A child changes the battery of a toy quadcopter by hand, and this is the lower half of its case. Datum: y forward, z up from the floor, battery in place.

It holds a pouch cell 20 × 40 × 8 mm, centred at y = −6.7, and a charging board 20.4 × 11 × 0.8 mm at y = 22.9 with its underside at z = 7.8. The board's plug, 6 × 3.2 mm, points forward, and its USB-C port faces right; both are centred at z = 10.2, where a lid closes the case with two 1.4 × 5 mm screws. The bay is 23.7 mm wide with its floor at z = 3.45, a front stop at y = 29.7 and its mouth at y = −35.3. Each side wall has a slot from y = −31.1 to −27.9, above z = 4.8. The battery must hold in a fall, come out with finger and thumb, and refuse to enter backwards. 100,000 a year.

The case has to spring, so it is polypropylene, injection moulded with 0.75 mm walls. It is 22.4 mm wide and splits at z = 10.2, so plug and port lie half in each part and need no slides.

The tail stands 10 mm out of the bay and carries a latch on each side, rooted at the rear. Each is 1.7 mm thick and 12.8 mm long to its barb, which overlaps the slot's edge by about 0.7 mm. Riding in takes roughly 2.7 N at the barb and 1.1% strain; a pinch at the ribs, 5 mm from the root, takes about 13 N and 2%. A sloped front lets the barb ride in. The frame between the latches stops them from being pinched too far, and two braces in a V stiffen it.

Three grip ribs on each latch make the tail 27.4 mm wide, too wide to enter the bay backwards.

Inside, a partition separates cell and board, with a notch for the leads. Two ribs carry the board, and two bosses take the screws.

The part in CadQuery (millimetres):

```python
"""Pack tray."""

import math
import cadquery as cq

GAP = 0.2  # between mouldings that lie side by side
DRAFT = 1
SLOPE = math.tan(math.radians(DRAFT))
BOSS_D = 3.4
PILOT_D = (1.15, 1.05)  # at the mouth and the end
PILOT_L = 4.8
BOARD_T = 0.8
PACK_W = 22.4
PACK_Y = (-27.7, 29.5)
PACK_LOW = 3.6
PACK_SPLIT = 10.2
PACK_R = 1.6
PACK_WALL = 0.75
PACK_LIP = (0.33, 0.6)  # on the lid, locates it in the tray's rebate: width, height
PACK_LIP_PLAY = 0.05
PACK_SCREW_Y = (15.7, -29.6)
PARTITION_Y = 13.55  # the face that the cell bears on
TAIL_END = -45.4  # the pack's tail stands out of the bay, and carries a latch on each side
TAIL_X = 8.3  # its frame, which stops the latches
TAIL_LOW = 5.2
TAIL_WINDOW = (-40, -31.8)
TAIL_BRACE = 2.6  # two cross the window in a V and take a push from the side: width along x
LATCH_X = 11.5  # outer face
LATCH_T = 1.7
LATCH_Y = (TAIL_END + LATCH_T, -28.7)  # root, tip
BARB = (1.05, -30.9, 0.4)  # height, y of its catching face, land
GRIP_RIBS = (2.2, 0.9, 2, -38.7)  # three on each latch; they also keep a reversed pack out: height, thickness, pitch, y
CHARGER = (20.4, 11)
CHARGER_Y = 22.9
CHARGER_Z = 7.8
CELL_PADS = (2.3, 19.6)  # x each side, y
USB_OPENING = (9.2, 3.5)  # USB-C receptacle, 8.94 x 3.26
POWER_PLUG = (6, 7.5, 3.2)  # on the pack: width, length, height
SUPPLY_WIRE = 1.2  # AWG 22, thin wall


def level(z, y=0):
    return cq.Workplane("XY", origin=(0, y, z))


def rounded_rect(width, length, radius):
    return cq.Sketch().rect(width, length).vertices().fillet(radius)


def drafted_block(width, length, radius, low, high, y=0, slope=SLOPE):
    """A block with round corners, of that size at `low`, that narrows by its draft toward `high` (above or below)."""
    less = slope * abs(high - low)
    start = rounded_rect(width, length, radius)
    end = rounded_rect(width - 2 * less, length - 2 * less, radius - less)
    return (
        level(low, y)
        .placeSketch(start, end.moved(cq.Location(cq.Vector(0, 0, high - low))))
        .loft(ruled=True)
    )


POWER_Z = CHARGER_Z + BOARD_T + POWER_PLUG[2] / 2  # axis of the battery plug
PACK_L = PACK_Y[1] - PACK_Y[0]
PACK_MID = sum(PACK_Y) / 2


def pack_block(wall=0.0):
    """The lower half of the pack, from its split down, or the room `wall` inside it."""
    return (
        drafted_block(PACK_W - 2 * wall, PACK_L - 2 * wall, PACK_R + 0.4 - wall, PACK_SPLIT, PACK_LOW + wall, PACK_MID)
        .faces("<Z")
        .edges()
        .fillet(PACK_R - wall)
    )


def pack_lip(play=0.0):
    """The step joint of lid and tray, on the inner half of the wall: the lid's lip or, with play, the tray's rebate."""
    outer, inner = [
        level(PACK_SPLIT, PACK_MID)
        .placeSketch(rounded_rect(PACK_W - 2 * inset, PACK_L - 2 * inset, PACK_R + 0.4 - inset))
        .extrude(-PACK_LIP[1] - play)
        for inset in (PACK_WALL - PACK_LIP[0] - play, PACK_WALL + play)
    ]
    return outer.cut(inner)


def pack_openings():
    """For the power plug in front and the USB-C receptacle at the right."""
    power = level(POWER_Z, PACK_Y[1]).box(POWER_PLUG[0] + GAP, 2 * PACK_WALL + 0.6, POWER_PLUG[2] + GAP)
    usb = (
        cq.Workplane("YZ", origin=(PACK_W / 2 - PACK_WALL - 0.3, CHARGER_Y, POWER_Z))
        .placeSketch(rounded_rect(*USB_OPENING, 1.2))
        .extrude(2)
    )
    return power.union(usb)


def pack_tail():
    """A frame with a latch on each side, as on a buckle: finger and thumb pinch the ribs, which draws the barbs in, and pull."""
    root, tip = LATCH_Y
    high, catch, land = BARB
    rib_h, rib_t, rib_pitch, rib_y = GRIP_RIBS
    wall, inner = PACK_Y[0] + PACK_WALL / 2, LATCH_X - LATCH_T
    slope = math.tan(math.radians(DRAFT * 0.6))
    depth = PACK_SPLIT - TAIL_LOW

    half = [
        (LATCH_X - 0.8, TAIL_END), (LATCH_X, TAIL_END + 0.8), (LATCH_X, catch), (LATCH_X + high, catch), (LATCH_X + high, catch + land),
        (LATCH_X, tip), (inner, tip), (inner, root + 0.4), (inner - 0.4, root), (TAIL_X + 0.4, root), (TAIL_X, root + 0.4), (TAIL_X, wall),
        (TAIL_X - PACK_WALL - 0.1, wall), (TAIL_X - PACK_WALL - 0.1, root),
    ]
    points = half + [(-x, y) for x, y in reversed(half)]
    outline = cq.Wire.makePolygon([cq.Vector(x, y, PACK_SPLIT) for x, y in points], close=True)
    lower = outline.offset2D(-depth * slope, "intersection")[0].moved(cq.Location(cq.Vector(0, 0, -depth)))
    tail = cq.Workplane(obj=cq.Solid.makeLoft([outline, lower], True))

    rib_w = rib_h + LATCH_T / 2
    for i in (-1, 0, 1):
        rib = drafted_block(rib_w, rib_t, 0.3, PACK_SPLIT, TAIL_LOW, rib_y + i * rib_pitch, slope)
        for side in (1, -1):
            tail = tail.union(rib.translate((side * (LATCH_X + rib_h - rib_w / 2), 0, 0)))

    # plates stiffen the frame at both ends
    for start, end in ((root, TAIL_WINDOW[0]), (TAIL_WINDOW[1], wall)):
        plate = level(PACK_SPLIT, (start + end) / 2).rect(2 * TAIL_X - PACK_WALL, end - start + 0.2).extrude(-PACK_WALL)
        tail = tail.union(plate)
    (rear, front), corner = TAIL_WINDOW, TAIL_X - PACK_WALL / 2
    brace = (
        level(PACK_SPLIT)
        .polyline([(corner - TAIL_BRACE, rear), (corner, rear), (TAIL_BRACE / 2, front), (-TAIL_BRACE / 2, front)])
        .close()
        .extrude(-PACK_WALL)
    )
    return tail.union(brace).union(brace.mirror("YZ"))


def partition(root, edge):
    """Half of the flat wall between the cell and the charging board, from inside the floor to its edge."""
    wall = drafted_block(PACK_W, PACK_WALL + 0.1, 0.2, root, edge, PARTITION_Y + PACK_WALL / 2)
    return wall.intersect(pack_block(PACK_WALL / 2))


def hanging_cone(y, bottom, top, height):
    """A cone on the pack's middle plane, from the split down."""
    return cq.Solid.makeCone(top, bottom, height, cq.Vector(0, y, PACK_SPLIT), cq.Vector(0, 0, -1))


floor = PACK_LOW + PACK_WALL
tray = pack_block().union(pack_tail()).cut(pack_block(PACK_WALL))

# notch for the cell's leads
notch = level(CHARGER_Z - SUPPLY_WIRE - GAP, PARTITION_Y).box(
    2 * CELL_PADS[0] + SUPPLY_WIRE + 4 * GAP, 3, PACK_SPLIT, centered=(True, True, False)
)
tray = tray.union(partition(PACK_LOW, PACK_SPLIT - PACK_LIP[1] - GAP).cut(notch))
tray = tray.cut(pack_lip(PACK_LIP_PLAY))

for side in (1, -1):  # the charging board lies on two ribs
    rib = drafted_block(0.85, CHARGER[1] + 1, 0.2, PACK_LOW + PACK_WALL / 2, CHARGER_Z, CHARGER_Y + 0.2)
    tray = tray.union(rib.translate((side * 7, 0, 0)))

tray = tray.union(hanging_cone(PACK_SCREW_Y[0], BOSS_D / 2 - 0.1, BOSS_D / 2 - 0.2, PACK_SPLIT - floor))
tray = tray.union(hanging_cone(PACK_SCREW_Y[1], BOSS_D / 2 - 0.3, BOSS_D / 2 - 0.2, PILOT_L + PACK_WALL))
for y in PACK_SCREW_Y:
    tray = tray.cut(hanging_cone(y, PILOT_D[1] / 2, PILOT_D[0] / 2, PILOT_L))
tray = tray.cut(pack_openings())

result = tray
```
